Behind the smoked visor of our robot's face sits a red dot display that shows its eyes. Through the visor you can also see its edges, the bracket and the wiring. Hide all that and leave only the eyes.

The visor is 180 wide and 144 high with 42 mm corners, 3 mm thick, and curved about an upright axis with an outer radius of 320 mm. The display is centred behind it, 128 wide and 64 high, with dots at 4 mm pitch; the eyes use only the middle 56 mm of its height. Its flat front lies 8 mm behind the visor's inner face at the middle, and 1.5 mm behind it at the display's side edges. Along the visor's edge, a ring of adhesive foam 5.5 mm wide and 1 mm thick holds it to the head, and whatever you add lies between the two. 150 a year.

A thin black sheet on the back of the visor hides what lies behind its border. It also covers the whole ring where the foam sticks, so the foam holds the sheet and not the visor. So I have the sheet stuck to the visor with clear adhesive film over its whole front; without it the visor would fall off. The film is about 0.05 mm thick, which the foam takes up, and isn't drawn. I use 0.5 mm PET: opaque, and thin enough to add little to the stack of visor and foam.

It must lie close to the curve, or a gap would show as a pale patch. So after laser cutting it is bent hot over a form to the visor's inner radius, 320 − 3 = 317 mm. Its outline stays 0.5 mm inside the visor's all round, so that no black edge shows beside it.

The one window is 128 by 60 mm. It takes the display's full width, but 2 mm less at top and bottom. The eyes need 56, so they keep 2 mm of play each way while the display's upper and lower edges are covered from straight ahead.

The sheet alone wouldn't hide enough. It leaves the display's side edges without cover, and at the middle the sheet is 7.5 mm ahead of the display, so from more than about 15° below or above, as a seated guest close by looks up, you would see past its upper or lower edge. So I ask the designer of the display's mounting for a strip of soft black foam, 5 mm thick, stuck all round the outside of the display's rim and reaching forward to the sheet. The gap to close is 7.5 mm at the middle and 1 mm at the sides, but the moulded head can stray by 1%, or 1.3 mm at the face. The strip is therefore cut 1.5 mm longer, to stand 9 mm ahead of the display's front at the middle and 2.5 mm at the sides, and the sheet squeezes it. If the head strays inward, 1.3 mm is more than the 1 mm at the sides: the display's corners would press on the sheet and push the visor off its foam. So I also ask for slots in the display's bracket, by which it can be set up to 1 mm farther back. Whatever you then see through the window is display or black foam. The model still lacks the strip and the slots, and until the strip is fitted, the display's edges stay in view from the side, from below and from above. The border is whole, which gives the foam ring an even surface to stick to.

The part in build123d (millimetres):

```python
"""Visor mask. Black film behind the visor, open only in front of the matrix (the display).
Clear adhesive film, which isn't drawn, sticks its whole front to the visor.
The origin is on the floor under the robot's axis; z is up, and the face looks toward -y."""

from build123d import *

HEAD_Z = 1478
FACE_Y = 133
FACE_R = 320
VISOR_W = 180
VISOR_H = 144
VISOR_CORNER = 42
VISOR_Z = 1467
VISOR_T = 3
MATRIX_W = 128
MATRIX_H = 64
MASK_T = 0.5
AHEAD = Plane.XZ  # its normal is -y
UP = (0, 0, 1)


def brick(x0, x1, y0, y1, z0, z1):
    return Solid.make_box(x1 - x0, y1 - y0, z1 - z0, Plane((x0, y0, z0)))


def rod(d, start, way, length):
    return Solid.make_cylinder(d / 2, length, Plane(start, z_dir=way))


def face_barrel(sunk=0.0):
    """The upright barrel on which face and visor lie."""
    return rod(2 * (FACE_R - sunk), (0, FACE_R - FACE_Y, HEAD_Z - 200), UP, 400)


def visor_prism(grown=0.0):
    with BuildPart() as prism:
        with BuildSketch(AHEAD.offset(FACE_Y - 35)), Locations((0, VISOR_Z)):
            RectangleRounded(VISOR_W + 2 * grown, VISOR_H + 2 * grown, VISOR_CORNER + grown)
        extrude(amount=50)
    return prism.part


skin = (face_barrel(VISOR_T).faces().filter_by(GeomType.CYLINDER)[0] & visor_prism(-0.5)).faces()[0]
skin -= brick(-MATRIX_W / 2, MATRIX_W / 2, -200, 0, VISOR_Z - MATRIX_H / 2 + 2, VISOR_Z + MATRIX_H / 2 - 2)
with BuildPart() as mask:
    thicken(skin.faces()[0], amount=-MASK_T)

result = mask.part
```
